To weaken the vacuum in a laboratory tank, the user unscrews this knob and lets room air in; screwed home, it must seal against 80 kPa. It fits a steel body, measured from its hexagon's face. A 10.3 mm spigot runs to 7.3 mm, with a 1.5 mm O-ring centred at 5.5 mm in a groove of 7.8 mm root. A 9 mm neck follows to 10.2 mm, then a 45 degree cone down to 6.4 mm at 11.5 mm. An M8 x 1 thread ends at 18 mm. Air enters the body by a cross hole at 12 mm. The O-ring should only brake the turning, through two turns of opening. A lid edge lies 12.5 mm from the axis. Solvent vapour may reach the inside; 500 a year.

The knob is valve seat, nut and handle at once. PVDF is soft enough to seal on a steel cone, yet firm enough to carry an M8 thread. It is turned and bored from one end, so thread and seat run true.

The 45 degree seat narrows from 9.4 to 8 mm and meets the cone in a band from 8 to 9 mm. It closes with the knob's mouth still 2 mm off the hexagon, so nothing else touches first.

The skirt's bore is 10.5 mm, which squeezes the O-ring by 10%: enough drag to hold a setting. Two turns lift the knob 2 mm, and the ring is still in the full bore.

A 2.5 mm vent goes through both walls 6.5 mm from the mouth. That is beyond the ring, which never crosses its edge. At 15 mm across, the knob leaves 5 mm for fingers beside the lid.

The part in FreeCAD (millimetres):

```python
"""Bleed knob. Its open end lies at z = 0, which is 2 mm from the body's hexagon when the valve is shut; z runs away from the hexagon."""

import FreeCAD as App
import Part
from FreeCAD import Vector

M8F = (8, 1)
DRILL_BEYOND = 2
POINT = 0.3
EDGE = 0.5
KNOB_D = 15
KNOB_L = 20
VENT_D = 2.5
VENT_AT = 6.5
SKIRT_D, SKIRT_L, KNOB_THREAD, KNOB_DEPTH = 10.5, 8, 17, 18.5
SEAT_D = 9.4


def revolved(profile, arc=360):
    """A body of revolution about z from a list of (radius, z)."""
    points = [Vector(r, 0, z) for r, z in profile]
    face = Part.Face(Part.makePolygon(points + points[:1]))
    return face.revolve(Vector(0, 0, 0), Vector(0, 0, 1), arc)


def tapped(thread, drill, depth, beyond=DRILL_BEYOND, point=POINT):
    """The room of a blind thread and its drilled hole, along +z."""
    r, hole = thread[0] / 2, depth + beyond
    return revolved([(0, 0), (r, 0), (r, depth), (drill / 2, depth), (drill / 2, hole), (0, hole + point * drill)])


def knob_bore():
    """From the open end to the thread: the O-ring's lead-in, the skirt and the seat."""
    r = M8F[0] / 2
    return [(SKIRT_D / 2 + EDGE, 0), (SKIRT_D / 2, 2 * EDGE), (SKIRT_D / 2, SKIRT_L), (SEAT_D / 2, SKIRT_L), (r, SKIRT_L + SEAT_D / 2 - r)]


knob = Part.makeCylinder(KNOB_D / 2, KNOB_L)
knob = knob.makeChamfer(EDGE, [e for e in knob.Edges if isinstance(e.Curve, Part.Circle)])
knob = knob.cut(revolved([(0, 0), *knob_bore(), (0, KNOB_THREAD)]))
knob = knob.cut(tapped(M8F, M8F[0] - M8F[1], KNOB_THREAD, KNOB_DEPTH - KNOB_THREAD, 0))
vent = Part.makeCylinder(VENT_D / 2, 2 * KNOB_D, Vector(0, -KNOB_D, VENT_AT), Vector(0, 1, 0))
knob = knob.cut(vent)

result = knob
Part.show(result)
```
